This plate joins a glass lifter's cup frame to the hub on which it rotates. All places are from the plate's centre, in mm.

- Frame: two rails and two cross members of 60 mm square tube, centred 160 from the middle on all four sides, lie on its front.
- Hub: 80 across, passing through. Its flange, behind, takes eight M10 fasteners on a 216 circle, the first at 67.5 degrees from the rails' direction.
- Two vacuum manifolds behind it: M6 screws at 48 to each side, 155 above and below. The screws reach 11 deep.
- Two 5 mm vacuum tubes pass through at (-108, 108) and (108, -108).
- Latch: a steel guide, 36 wide and 36 high, is welded to its front from (87, 0) to (130, 0). The bolt in it locks the frame against turning, 78 from the centre.
- Load: an 800 kg pane, its face 121 mm in front, or 0.95 kN m; also 0.8 kN m of twist about the hub.
- 200 a year.

The pane's weight and tilting moment come in along the frame's tubes and leave through a ring of bolts, so a flat plate spanning both is the shortest path. The hub turns freely, so the twist leaves through the latch guide and its welds instead, with 0.8 / 0.078 = 10 kN at the latch. It is S355, cut by laser with all its holes.

A square of 360 mm covers 50 of each tube's 60 mm and leaves a 10 mm ledge for the weld. The tilting moment loads the worst bolt with 4 x 950 / (8 x 0.216) = 2.2 kN, little for M10.

The thickness, 12.7 mm, keeps the plate stiff between hub and tubes. It also takes the manifold screws' 11 mm of thread without their tips touching the rails in front. These holes are tapped before welding, while a tap can still run right through; the rails then close them.

The middle hole is 80.4 mm, which locates the hub. The bolt holes are 11 mm, and two 24 mm holes let the vacuum tubes through in an easy bend.

The model, in CadQuery:

```python
"""Centre plate."""

import cadquery as cq

T13 = 12.7
WELD_GAP = 0.4
CLEAR = {3: 3.4, 4: 4.5, 5: 5.5, 6: 6.6, 8: 9, 10: 11, 12: 13.5, 16: 17.5, 20: 22}
GUIDE_D = 80
CENTRE_PLATE = 360
HUB_CIRCLE = 216
BRIDGE_ANGLE = 67.5
MANIFOLD_V, MANIFOLD_SCREWS, HOSE_HOLES = 155, (-48, 48), [(-108, 108), (108, -108)]

manifolds = [(s, side * MANIFOLD_V) for side in (-1, 1) for s in MANIFOLD_SCREWS]

result = (
    cq.Workplane("XY")
    .box(CENTRE_PLATE, CENTRE_PLATE, T13, centered=(True, True, False))
    .edges("|Z")
    .fillet(12)
    .faces(">Z")
    .workplane(origin=(0, 0, T13))
    .hole(GUIDE_D + WELD_GAP)
    .polarArray(HUB_CIRCLE / 2, BRIDGE_ANGLE, 360, 8)
    .hole(CLEAR[10])
    .pushPoints(manifolds)
    .hole(6)
    .pushPoints(HOSE_HOLES)
    .hole(24)
)
```
